A hollow hub takes the torque from a worm wheel's bronze rim to the customer's shaft. It passes 39 Nm at 87.5 rpm, both ways, and may see 2,300 N sideways at its end.

The customer's shaft is 18 mm with a 6 mm key, 20.8 mm across bore and keyway, and wants a hub 64 mm long. From mid-length, a ball bearing of 30 mm bore and 9 mm width starts 13 mm out on each side. A seal for a 30 mm shaft follows from 23.5 to 30.5 mm.

The rim is centred at mid-length. It is 17 mm wide, with a 45 H7 bore and a keyway for a 6 x 6 x 14 key, and it goes on warm from one side. It must stay tight at 90 °C. The bearings' inner rings are 38 mm outside, and their outer rings must not be touched.

Cost matters, at 20,000 a year.

Nothing slides on this part except two seal lips, so it needs no bronze. Cast iron is cheap, and a sand casting comes near the stepped shape.

The rim's seat is ground to 45 u6. Its loosest fit has 0.045 mm of interference. At 90 °C bronze outgrows iron by about 0.024 mm, which still leaves 0.021 mm. A 50 mm flange, 3 mm thick, stops the rim on one side. The seat also has a keyseat 3.5 mm deep.

Collars of 35 mm form the bearing shoulders and stay inside the 38 mm inner rings. Outside each bearing the 30 mm journal steps down by 0.04 mm, so that the bearing does not scratch the seal's track on its way in.

The bore is relieved to 19 mm in the middle, leaving two 24.5 mm lands to guide the shaft. The keyway runs right through for the broach. Journals and rim seat are ground in one holding, which keeps the wheel true to its bearings.

The model, in build123d:

```python
"""Output hub."""

from math import radians, tan
from build123d import *

DRAFT = 2
LEAD_IN, LEAD_IN_ANGLE, EDGE = 1, 30, 0.5  # chamfers
RELIEF_DEPTH, RELIEF_W = 0.3, 2  # grinding relief after DIN 509 E
WHEEL_W = 17
HUB_D = 30
HUB_BEARING_W = 9
TIGHT, TRACK_UNDER = 0.01, 0.03  # bearing journals k6; seal tracks h9, so that the bearings slip over them
WHEEL_KEY_W = 6
WHEEL_KEY_L = 14
WHEEL_KEY_DEPTH = 3.5
KEY_TIGHT = 0.02  # keyseats P9
HUB_SHOULDER = 13
HUB_L, BORE_D, KEYWAY_W, KEYWAY_ACROSS = 64, 18, 6, 20.8  # H7 bore, DIN 6885 keyway
BORE_LAND, BORE_RELIEF_D, HUB_COLLAR_D = 24.5, 19, 35
DISC_D, DISC_TIGHT, HUB_FLANGE_D, HUB_FLANGE_Z = 45, 0.078, 50, 11.5  # the rim's seat, H7/u6, and its shoulder
HUB_TRACK = HUB_SHOULDER + HUB_BEARING_W + EDGE


def lean(depth, angle=DRAFT):
    return depth * tan(radians(angle))


def outline(*corners):
    """A polygon; a third number rounds that corner."""
    with BuildSketch() as sketch:
        with BuildLine():
            FilletPolyline([c[:2] for c in corners], radius=[sum(c[2:]) for c in corners], close=True)
        make_face()
    return sketch.sketch


def turned(*corners):
    """A half section of (radius, z) corners, revolved about z."""
    with BuildPart() as part:
        with BuildSketch(Plane.XZ):
            add(outline(*corners))
        revolve(axis=Axis.Z)
    return part.part


def mirrored(corners):
    return [(r, -z, *blend) for r, z, *blend in reversed(corners)]


def relief(r, z):
    """Grinding relief between a shoulder at z and the journal above it."""
    return [(r - RELIEF_DEPTH, z, 0.4), (r - RELIEF_DEPTH, z + RELIEF_W / 2), (r, z + RELIEF_W)]


def journal(d, shoulder, track):
    """A bearing's journal above its shoulder, and the step down to the seal's track."""
    return [*relief((d + TIGHT) / 2, shoulder), ((d + TIGHT) / 2, track), ((d - TRACK_UNDER) / 2, track)]


bore_r, relief_r, track_r, collar_r, end = BORE_D / 2, BORE_RELIEF_D / 2, (HUB_D - TRACK_UNDER) / 2, HUB_COLLAR_D / 2, HUB_L / 2
seat_r, flange_r, face, land = (DISC_D + DISC_TIGHT) / 2, HUB_FLANGE_D / 2, WHEEL_W / 2, end - BORE_LAND
half = [(collar_r, HUB_SHOULDER), *journal(HUB_D, HUB_SHOULDER, HUB_TRACK), (track_r, end - LEAD_IN), (track_r - lean(LEAD_IN, LEAD_IN_ANGLE), end),
        (bore_r + EDGE, end), (bore_r, end - EDGE), (bore_r, land), (relief_r, land)]
seat = [(collar_r, -HUB_FLANGE_Z), (flange_r, -HUB_FLANGE_Z), (flange_r, -face), *relief(seat_r, -face),
        (seat_r, face - EDGE), (seat_r - EDGE, face), (collar_r, face)]
with BuildPart() as part:
    add(turned(*half, *mirrored(half), *seat))
    with BuildSketch():
        Rectangle(KEYWAY_ACROSS - bore_r, KEYWAY_W, align=(Align.MIN, Align.CENTER))
    extrude(amount=end, both=True, mode=Mode.SUBTRACT)
    with BuildSketch(Plane.YZ.offset(DISC_D / 2 - WHEEL_KEY_DEPTH)):
        SlotCenterToCenter(WHEEL_KEY_L - WHEEL_KEY_W, WHEEL_KEY_W - KEY_TIGHT, rotation=90)
    extrude(amount=WHEEL_KEY_W, mode=Mode.SUBTRACT)

result = part.part
```
